This plate is the seat of a 1.25 t robot arm on its welded platform; 300 are needed a year. Measured from the plate's centre, the arm's foot covers ±345 mm both ways, with a tail 368 mm wide that runs out to x = 395. Eight M20 screws at (±250, ±285) and (±285, ±250) reach 25 mm below the foot, and two 16 mm dowels stand at (200, −315) and (−200, 315). The foot needs a face flat within 0.1 mm. Underneath, the plate is welded to 100 mm square beams centred on x = ±410 and y = ±550. The arm brings 11 kN m of swing torque and a tilting moment of about 12 kN m, and the plate must be liftable by crane.

Welding pulls a plate out of flat, so the seat can't be finished first. I flame-cut 1,060 × 1,240 mm from 32 mm S235, which covers the beams and leaves a ledge for the weld. After welding, a field of 760 × 710 mm is milled 2 mm deep. It takes in the foot and its tail and leaves 30 mm of thickness.

The M20 holes are tapped through those 30 mm, so the screws engage over their full 25 mm, 1.25 diameters. Tilting pulls a screw hardest when the arm, as it swings round, leans directly away from it: 12,000 × 0.379 / 0.575 = 7.9 kN. Swing torque puts 11,000 / (8 × 0.379) = 3.6 kN across each screw, which friction and the dowels share. The dowel holes are reamed through in the same set-up as the milling.

The plate weighs 320 kg, so four M16 threads at (±495, ±585) take lifting eyes.

CAD program (CadQuery, mm):

```python
"""Deck plate."""

import cadquery as cq

DECK = 260  # the robot's seat above the floor


def grid(dx, dy, x=0, y=0):
    return [(x + i * dx / 2, y + j * dy / 2) for i, j in ((1, 1), (-1, 1), (-1, -1), (1, -1))]


DECK_PLATE = (1060, 1240, 32)
DECK_STOCK = 2  # the robot's seat is milled so deep into it once the platform is welded
DECK_UNDER = DECK + DECK_STOCK - DECK_PLATE[2]
BASE_BOLTS = grid(500, 570) + grid(570, 500)
BASE_DOWELS = [(200, -315), (-200, 315)]
DECK_EYES = grid(DECK_PLATE[0] - 70, DECK_PLATE[1] - 70)  # for lifting eyes

seat = (
    cq.Workplane("XY", origin=(25, 0, DECK - DECK_UNDER))
    .rect(760, 710)
    .extrude(DECK_STOCK)
    .edges("|Z")
    .fillet(12)
)

deck = (
    cq.Workplane("XY")
    .box(*DECK_PLATE, centered=(True, True, False))
    .edges("|Z")
    .fillet(15)
    .cut(seat)
    .faces(">Z")
    .workplane(origin=(0, 0, 0))
    .pushPoints(DECK_EYES + BASE_DOWELS)
    .hole(16)
    .faces(">Z")
    .workplane(origin=(0, 0, 0))
    .pushPoints(BASE_BOLTS)
    .hole(20)
)

result = deck
```
